Front end cap of a small stepper motor, which also mounts it. Measured rearward from the mounting face:
- Drive housing ahead: 22 mm pilot bore; two M3 screws reach in 4.5 mm at opposite corners of a 31 mm square.
- Stator: 42 mm square, face at 10 mm, with a 38 mm recess 1.2 deep. Four M3 tie screws on the same square reach 4.2 mm into this part.
- Windings stand 1.8 mm out of the stator's face, between radius 14 and 17.5.
- Bearing: 16 mm outside, from 4 to 9 mm, pushed forward by a 14 N spring. Its 5 mm shaft passes through.
- The rotor's air gap is 0.1 mm, so bearing and stator must be concentric.
- Torque: 0.5 N m.
- 0 to 50 °C, indoors.
- 4,000 a year.

Winding room, bearing boss and outside shape are all as-cast forms, and 4,000 a year carries a die. I cast it in A380 and machine only what locates something.

The rotor has 0.1 mm of air, so the register in the stator's recess is turned to 37.99 mm, h6, with the 16 mm bearing seat. The seat ends in a shoulder with a 12 mm way for the shaft. On the other side a 21.96 mm pilot, 2 mm high, centres the motor in the housing.

The winding room is 7 mm deep with 3 degrees of draft and leaves a 3 mm floor. The sides lean 1.5 degrees toward the stator.

Four M3 holes are tapped right through the 10 mm. Tie screws enter from behind and mounting screws from in front; where they meet, 1.3 mm stays between their ends.

The part in CadQuery (millimetres):

```python
"""Motor flange."""

import math
import cadquery as cq

LEAD_IN = 0.5  # chamfer on bores, spigots and shaft ends
EDGE = 0.3  # chamfer on small pieces
PILOT_PLAY = 0.04
FRAME, FRAME_CORNER = 42, 4
NEMA_SQUARE, NEMA_SCREW, NEMA_PILOT, NEMA_PILOT_H = 31, 3, 22, 2
END_CAP_L = 10
DRAFT_OUT = 1.5
DRAFT_IN = 3
CAST_FILLET = 1
REGISTER_D, REGISTER_H, REGISTER_PLAY = 38, 1, 0.01  # the registers centre the rotor in its air gap
COIL_ROOM_D, CAP_FLOOR = 35.6, 3
BOSS_D, BOSS_SET_BACK, SHAFT_WAY_D = 20, 0.5, 12
MOTOR_BEARING = (5, 16, 5, 8.5)  # 625: bore, outside, width, inner ring's outside
MOTOR_BEARING_SET_BACK = 1  # the bearing's seat is H7
MOTOR_SEAT_DEPTH = MOTOR_BEARING_SET_BACK + MOTOR_BEARING[2]


def revolved(points):
    """A closed (radius, z) outline, revolved about z."""
    return cq.Workplane("XZ").polyline(points).close().revolve(360, (0, 0, 0), (0, 1, 0))


def coil_room(boss_top):
    """The cast room for the end windings, round the bearing boss; the stator side is z = 0."""
    lean, floor = math.tan(math.radians(DRAFT_IN)), END_CAP_L - CAP_FLOOR
    top = -2 * REGISTER_H
    room = revolved([
        (0, top), (COIL_ROOM_D / 2 - top * lean, top), (COIL_ROOM_D / 2 - floor * lean, floor), (BOSS_D / 2 + floor * lean, floor),
        (BOSS_D / 2 + boss_top * lean, boss_top), (0, boss_top),
    ])
    return room.faces(">Z").edges("%CIRCLE").fillet(CAST_FILLET)


def register():
    r = (REGISTER_D - REGISTER_PLAY) / 2
    return revolved([(0, -REGISTER_H), (r - EDGE, -REGISTER_H), (r, EDGE - REGISTER_H), (r, 0), (0, 0)])


def motor_seat(end):
    """The bore of an end cap."""
    seat, floor = MOTOR_BEARING[1] / 2, MOTOR_SEAT_DEPTH
    return revolved([
        (0, BOSS_SET_BACK), (seat + EDGE, BOSS_SET_BACK), (seat, BOSS_SET_BACK + EDGE), (seat, floor),
        (SHAFT_WAY_D / 2, floor), (SHAFT_WAY_D / 2, end), (0, end),
    ])


pilot, end = (NEMA_PILOT - PILOT_PLAY) / 2, END_CAP_L + NEMA_PILOT_H
octagon = cq.Sketch().rect(FRAME, FRAME).vertices().chamfer(FRAME_CORNER).reset()
screw_holes = cq.Workplane("XY").rarray(NEMA_SQUARE, NEMA_SQUARE, 2, 2).circle(NEMA_SCREW / 2).extrude(end)

result = (
    # The sides lean in toward the stator by the die's draft
    cq.Workplane("XY", origin=(0, 0, END_CAP_L))
    .placeSketch(octagon)
    .extrude(-END_CAP_L, taper=DRAFT_OUT)
    .union(register())
    .union(revolved([(0, END_CAP_L), (pilot, END_CAP_L), (pilot, end - LEAD_IN), (pilot - LEAD_IN, end), (0, end)]))
    .cut(coil_room(BOSS_SET_BACK))
    .cut(motor_seat(end))
    .cut(screw_holes)
)
```
